Keep the leads in a robot joint off its spinning hollow shaft. Distances run along the joint's axis, from the driven link's inner face.

- The link's wall is 10 mm thick, with a Ø27.1 hole. The liner is held here and turns with the link.
- From 11 to 69.5 mm the shaft's bore is Ø29, from there on Ø42. It spins at up to 5,500 rpm.
- The last part that the leads must clear, an encoder, ends at 136.5 mm.
- Screw heads on the link's face leave Ø50 free.
- Nine leads and tubes of 2.5 to 4 mm pass through. They are pulled in one by one with their Ø8 plugs on, and twist as the joint turns.
- Some leads carry 230 V.
- 20 a year.

Between the link's hole and the spinning bore there is little room: the tube can be 27 mm outside, which leaves 1 mm of air all round in the Ø29 bore. A wall of 1.3 mm then gives a 24.4 mm passage. The nine lines fill about a fifth of it (94 of 467 mm²), so a Ø8 plug still passes beside the others.

PA12 printed from powder suits this: it insulates, it is smooth enough for leads that twist, and twenty a year pay for no mould.

A Ø35 × 2 collar lies on the link's face and sets the depth, and the tube is glued in the 10 mm wall. The whole tube goes in through the Ø27.1 hole with only 0.1 mm to spare, and powder printing strays by some 0.3 mm, so each tube is sanded until it slides through. Only the first 60 mm beyond the wall run close to the shaft. Farther in the bore opens to Ø42, so a slightly bent tip does no harm. The tube ends 2 mm past the encoder. The collar's inner edge is bevelled 1 mm, because the leads bend over it. They bend over the tube's far end too, where a square inner edge could wear through the insulation of leads that twist and carry 230 V. That edge is therefore rounded to a radius of 0.8 mm, which leaves 0.5 mm of the 1.3 mm wall flat at the tip.

The model, in build123d:

```python
"""Large cable liner. Lines the spinning bore; its collar lies on the driven link.
The link's inner face, from which the brief measures, is at z = 31; the brief's distances run from there toward -z."""

from collections import namedtuple
from build123d import *

Reducer = namedtuple("Reducer", "flange thick pcd screw body depth face low bore shaft output out_pcd out_count out_screw input in_pcd")
Motor = namedtuple("Motor", "stator stack gap journal bearing brake brake_pcd")
LARGE, LARGE_MOTOR = Reducer(115, 9, 102, 4, 90, 27.5, 21, -33.5, 29, 35, 76, 57, 12, 4, 42, 35.5), Motor(85, 13, 63, 50, 65, 88, 78)
BRAKE_L = 18
ENCODER_L = 15
stack_top = lambda r: r.low - 8.5
bearing_top = lambda r, m: stack_top(r) - m.stack - 7.5
tail = lambda r, m: bearing_top(r, m) - 10
OUTPUT_WALL = 10


def profile(*points, rounds=()):
    """A half section to revolve about Z; rounds: (point, radius) pairs."""
    with BuildSketch() as sketch:
        Polygon(*points, align=None)
        for point, radius in rounds:
            fillet(sketch.vertices().sort_by_distance((*point, 0))[0], radius)
    return Plane.XZ * sketch.sketch


liner_end = lambda r, m: tail(r, m) - BRAKE_L - ENCODER_L - 2
r = LARGE
wall = OUTPUT_WALL
end = liner_end(LARGE, LARGE_MOTOR)

a, top = r.bore / 2 - 1, r.face + wall
with BuildPart() as liner:  # the leads bend over both ends: one inner edge is bevelled, the far one round
    revolve(profile((a - 1.3, end), (a, end), (a, top), (a + 4, top), (a + 4, top + 2), (a - 0.3, top + 2), (a - 1.3, top + 1), rounds=[((a - 1.3, end), 0.8)]), Axis.Z)

result = liner.part
```
